If a robot's waist axis overruns, a hard pin on the turning part must be caught by a replaceable piece standing in the fixed base. The piece may be ruined; the castings may not.

Heights are from the floor of the slot that holds it.

- Slot: 58 mm long along the radius, 20.2 mm wide, 45 mm deep, with 8.5 mm corner radii.
- An M8 screw pushes the piece along the slot, 23 mm up.
- Pin: 26 mm in diameter, on a 200 mm radius, from 111 to 129 mm up. At 129 mm is the face that carries it.
- Energy to absorb: 1,200 J, from either side, with the arm at full stretch and full speed.
- Force on the pin: at most 30 kN.
- The pin may run on by 45 mm.
- Needed: 300 a year, plus spares.

A piece that bends can soak up the energy at a nearly even force, and a length of flat bar does that with next to no shaping. It is S355, 40 × 20 mm, sawn to 126 mm, which leaves 3 mm under the moving face. Rolled 20 mm flat can be 0.5 mm over size and would then not enter the slot, so the bar is bought hot-rolled at 40 × 25 mm and milled on its broad faces to 20 mm, +0/−0.1. Bright-drawn flat would fit as it comes, but drawing hardens it, and it could push the pin with over 30 kN.

The pin strikes about 74 mm above the slot's mouth. Bent flat-wise, the bar bends at 40 × 20² / 4 × 450 MPa = 1,800 N m, hardening included, or 24 kN at the pin. Over 30° that takes 940 J, with 43 mm of run-on: about a fifth short of the worst blow. With this post the robot must not swing at full speed. I therefore ask the designer of the waist's drive for a monitored limit that keeps it from passing 85% of that, the delay of the cut-out included. There the blow is 0.85² × 1,200 = 870 J, which leaves the post 70 J to spare. No post may be fitted before that limit works. The 1,200 J at full speed stay unmet, and the waist loses 15% of its top speed, so the lead engineer has to agree to the limit.

The width is bounded on both sides. A 30 mm bar would take only about 710 J; a 50 mm bar would push the pin with over 30 kN. Nor does a width between them surely cure the shortfall: 49 mm would take 1,200 J within the 45 mm of run-on, but at 29.8 kN, which leaves no room for steel a little stronger than reckoned.

The corners stay square. The screw drives two of them into the slot's rounded end, where they wedge and take up the 0.2 mm of play.

The part in build123d (millimetres):

```python
"""Stop post."""

import math
from build123d import *

POST = (40, 20)
POST_Z = (161, 287)


def seat(side, level, u=0, v=0):
    """A place on the face that looks toward side, with z pointing out of it."""
    k, point, normal = "XYZ".index(side[1]), [u, v], [0, 0, 0]
    point.insert(k, level)
    normal[k] = int(side[0] + "1")
    return Plane(point, x_dir=(0, 1, 0) if k == 0 else (1, 0, 0), z_dir=normal).location


def seats(side, level, spots):
    return [seat(side, level, *spot) for spot in spots]


def mouths(cut):
    return [cut.frame * place for place in seats(cut.side, cut.level, cut.spots)]


def across(axis, level):
    """The sketch plane square to an axis, with the other two axes as u and v."""
    return {"X": Plane.YZ.offset(level), "Y": Plane.XZ.offset(-level), "Z": Plane.XY.offset(level)}[axis]


def oblong(width, height, radius, at=(0, 0)):
    with BuildSketch() as sketch:
        with Locations(at):
            if not radius:
                Rectangle(width, height)
            elif width == height == 2 * radius:
                Circle(radius)
            elif 2 * radius == min(width, height):
                SlotOverall(max(width, height), 2 * radius, rotation=90 * (height > width))
            else:
                RectangleRounded(width, height, radius)
    return sketch.face()


def prism(face, axis, start, end, taper=0, edge=0, mode=Mode.ADD):
    """Extrudes a face along an axis, with draft, and rounds the edge of its far end."""
    face, way = across(axis, start) * face, seat("+" + axis, end - start).position
    with BuildPart() as block:
        extrude(face if face.normal_at().dot(way) > 0 else -face, way.length, taper=taper)
        if edge:
            fillet(block.faces().sort_by(Axis((0, 0, 0), way))[-1].edges(), edge)
    add(block.part, mode=mode)


def turn(points, places=(Location(),), mode=Mode.ADD):
    """Revolves a half section about z at each place."""
    round_body = revolve(Face(Wire.make_polygon([(radius, 0, z) for radius, z in points])), Axis.Z, mode=Mode.PRIVATE)
    with Locations(*places):
        add(round_body, mode=mode)


def machine(cuts):
    """Cuts the faces, pockets, bores and holes of a table."""
    for cut in cuts:
        if cut.kind in ("face", "pocket"):
            *size, depth = cut.steps[0]
            prism(oblong(*size, cut.spots[0]), cut.side[1], cut.level, cut.level - int(cut.side[0] + "1") * depth, mode=Mode.SUBTRACT)
            continue
        points, top = [(0, 0)], 0
        for diameter, depth, *lead in cut.steps:
            radius = diameter / 2
            points += [(radius + lead[0], -top), (radius, -top - lead[0])] if lead else [(radius, -top)]
            points.append((radius, -depth))
            top = depth
        point = 0 if cut.kind in ("bore", "plunge") or diameter > 25 else radius / math.tan(math.radians(cut.point / 2))
        turn(points + [(0, -top - point)], mouths(cut), Mode.SUBTRACT)


outline = oblong(*POST, 0)
thick = POST_Z[1] - POST_Z[0]
holes = ()
cuts = ()

with BuildPart() as piece:
    with BuildSketch():
        add(outline)
        for spots, diameter in holes:
            with Locations(*spots):
                Circle(diameter / 2, mode=Mode.SUBTRACT)
    extrude(amount=thick)
    machine(cuts)

result = piece.part
```
